- Closes the window through which a mechanic reaches a track's grease valve.
- The window is 76 mm long and 46 mm high, in a flat, upright frame plate. Take its centre as datum.
- Two M8 threads in that plate lie 42 mm above and 42 mm below the datum.
- The valve's tip stays 6.5 mm or more behind the plate's outer face.
- It must keep stones and packed mud off the valve. It needn't be watertight.
- No working load, only knocks from debris; opened with one spanner at each service.
- 80 a year.

Nothing presses on this cover but mud and the odd stone, so a flat piece of 3 mm S235 sheet will do, cut by laser with its holes and painted. The valve ends behind the plate's face, so the cover needs no dish.

It measures 90 × 110 mm. That laps the window by 7 mm at each end. Above and below it reaches further, since the screws lie there: 13 mm of sheet remain beyond each hole's centre. The holes are 9 mm for M8. Corners of 20 mm radius leave no point to catch debris or a hand.

The part in CadQuery (millimetres):

```python
"""Grease cover, drawn lying flat: y points up on the machine, z out of the frame plate, and the origin is the window's centre on the plate's outer face."""

import cadquery as cq

SIDES = (-1, 1)
CLEAR = {4: 4.5, 6: 6.6, 8: 9, 10: 11, 12: 13.5, 16: 17.5, 20: 22}  # clearance hole for each metric thread
GREASE_COVER = (90, 110, 3)
GREASE_BOLTS = 84


def plate(w, h, t, r=4, drilled=()):
    """A rectangular plate on z = 0, with (diameter, spots) holes."""
    part = cq.Workplane("XY").rect(w, h).extrude(t).edges("|Z").fillet(r)
    for d, spots in drilled:
        part = part.cut(cq.Workplane("XY").pushPoints(spots).circle(d / 2).extrude(t))
    return part


result = plate(*GREASE_COVER, r=20, drilled=[(CLEAR[8], [(0, s * GREASE_BOLTS / 2) for s in SIDES])])
```
